Fingers and drips must be kept off a turning pulley and belt at the end of a syringe pump's drive. Millimetres: y from the front face of the bearing block, z from the deck, x from the screw's axis.
- Bearing block, which carries the part: 74.6 wide, 40.8 high, 16 long, top edges rounded by 1.5. It has an M3 thread in each side at y8, z19.5.
- Inside: 28 mm pulley on an axis at z13; the screw's end reaches y39.9. A kerb on the deck, 36 wide and 3.5 high, reaches y40.2.
- Outside: the deck's flat ends at y44. Up to z12, a limit block stands at x40.25 on one side.
- It carries no drive load, and comes off for belt changes.
- Wiped with water or 70% ethanol.
- Yearly need: 1000.

Nothing but a hand loads this part, so thin sheet is enough. It is laser-cut from 1.2 mm 5052-H32 aluminium, which folds at an inside radius of one thickness, and then anodised for the wet wiping.

The top, two sides and back are one blank. The front stays open, since the bearing block closes it. Inside, the cover is 74.6 mm wide and 40.8 mm high, so it sits on the block's top and sides. The bends' inner radius of 1.2 mm is smaller than the block's rounded edges and does not hold it off.

Two 3.4 mm holes take the M3 screws from the sides, so the cover lifts straight off once they are out.

The back's inner face lies at 40.8 mm. That clears the turning screw's end by 0.9 mm and the kerb by 0.6 mm. The lower edges stop 0.3 mm above the deck, so the block, not the deck, sets the height. At the rear corners the folds are left unjoined, with narrow gaps, which saves welding.

The part in CadQuery (millimetres):

```python
"""Pulley cover."""

import cadquery as cq

COVER_W, COVER_L, COVER_H, COVER_T, COVER_SCREW_Z, COVER_GAP = 77, 42, 42, 1.2, 19.5, 0.3
BLOCK_L = 16


def rounded(width, y0, y1, top, edges, radius):
    """Block from the gap up to the top, with the chosen edges rounded."""
    return (
        cq.Workplane("XY", origin=(0, y0, COVER_GAP))
        .box(width, y1 - y0, top - COVER_GAP, centered=(True, False, False))
        .edges(edges)
        .fillet(radius)
    )


inner_z = COVER_H - COVER_T

# top and sides
side_l = COVER_L - 2 * COVER_T
sides = rounded(COVER_W, 0, side_l, COVER_H, "|Y and >Z", 2 * COVER_T).cut(
    rounded(COVER_W - 2 * COVER_T, 0, side_l, inner_z, "|Y and >Z", COVER_T)
)

# end wall, bent down from the top; its strip from lip_y lies within the top's thickness and joins the two
end_w = COVER_W - 4 * COVER_T - 2 * COVER_GAP
lip_y = COVER_L - COVER_T / 2 - 5
end = rounded(end_w, lip_y, COVER_L, COVER_H, "|X and >Y and >Z", 2 * COVER_T).cut(
    rounded(end_w, lip_y, COVER_L - COVER_T, inner_z, "|X and >Y and >Z", COVER_T)
)

# screw holes through both sides
screws = (
    cq.Workplane("YZ")
    .center(BLOCK_L / 2, COVER_SCREW_Z)
    .circle(1.7)
    .extrude(COVER_W / 2, both=True)
)

result = sides.union(end).cut(screws)
```
